- Lifts a robot's 3 mm control cable clear of its wheels before it trails away.
- Datum: the mast's foot. The holder grips it in a 16.1 mm bore, 22 mm deep, that points rearward and 53° up.
- A screw with a 3.5 mm dog point enters from below and behind, 12 mm up the bore, and must stop the mast from turning.
- Cable exit: at least 230 mm above the foot, within 15° of upright. Nothing more than 80 mm behind the foot.
- A guide is pushed into the top: shank 13.38 mm across, 12 mm long. It pulls out with the cable.
- The cable's plug, 10 mm across and 15 mm long, must pass through.
- Pull at the top: 48 N, any direction. Outdoors.
- 30 a year.

The plug needs a smooth bore well over 10 mm, and the holder takes 16 mm. A 16 × 1.5 mm tube gives 13 mm inside. The pull bends it at the holder's mouth with 48 × 0.26 = 12.5 N m, and 12,500 / 227 mm³ = 55 MPa. 304 stands that easily and does not rust where the cable rubs off the paint.

The foot points 53° up, so one bend of 48° brings the top to 11° past upright, leaning forward. Its 150 mm radius keeps the tube round and lets the stiff plug through. With straight runs of 45 and 104 mm, the top is 257 mm above the foot, and the bend reaches 65 mm behind it.

The top is reamed to 13.3 mm for 13 mm, which gives the guide a light press. A 3.7 mm hole through one wall, 12 mm from the foot, takes the dog point.

CAD program (FreeCAD, mm):

```python
"""Mast. The origin is its foot; z runs up the holder's bore, 53 degrees above level, and y points rearward and down."""

import math
import FreeCAD as App
import Part
from FreeCAD import Vector

X = Vector(1, 0, 0)
Y = Vector(0, 1, 0)
Z = Vector(0, 0, 1)
MAST_D = 16
MAST_WALL = 1.5
MAST_BORE = 13.3
MAST_RUNS = (45, 104)
MAST_BEND = 48
MAST_BEND_R = 150
MAST_SCREW_AT = 12
MAST_DOG = (3.5, 1.4)


def drilled(shape, point, way, d, depth):
    return shape.cut(Part.makeCylinder(d / 2, depth, point, way))


def reamed(shape, point, way, d, depth):
    mouth = Part.makeCone(d / 2 + 0.3, d / 2, 0.3, point, way)
    return drilled(shape.cut(mouth), point, way, d, depth)


def mast_line():
    """The mast's centre line from its foot: a run, a bend and a run."""
    start, turn = Z * MAST_RUNS[0], math.radians(MAST_BEND)
    end = start + Vector(0, MAST_BEND_R * (math.cos(turn) - 1), MAST_BEND_R * math.sin(turn))
    way = Vector(0, -math.sin(turn), math.cos(turn))
    return start, end, end + way * MAST_RUNS[1], way


start, end, top, way = mast_line()


def rod(r):
    """A solid rod of radius r along the mast's centre line."""
    foot = Part.Face(Part.Wire(Part.Circle(Vector(0, 0, 0), Z, r).toShape()))
    lower = foot.extrude(start)
    bend = foot.translated(start).revolve(start - Y * MAST_BEND_R, X, MAST_BEND)
    upper = foot.rotated(Vector(0, 0, 0), X, MAST_BEND).translated(end).extrude(top - end)
    return lower.fuse([bend, upper]).removeSplitter()


part = rod(MAST_D / 2).cut(rod(MAST_D / 2 - MAST_WALL))
part = reamed(part, top, way * -1, MAST_BORE, 13)
part = drilled(part, Vector(0, MAST_D / 2, MAST_SCREW_AT), Y * -1, MAST_DOG[0] + 0.2, MAST_WALL + 1)  # for its set screw's dog point

result = part
Part.show(result)
```
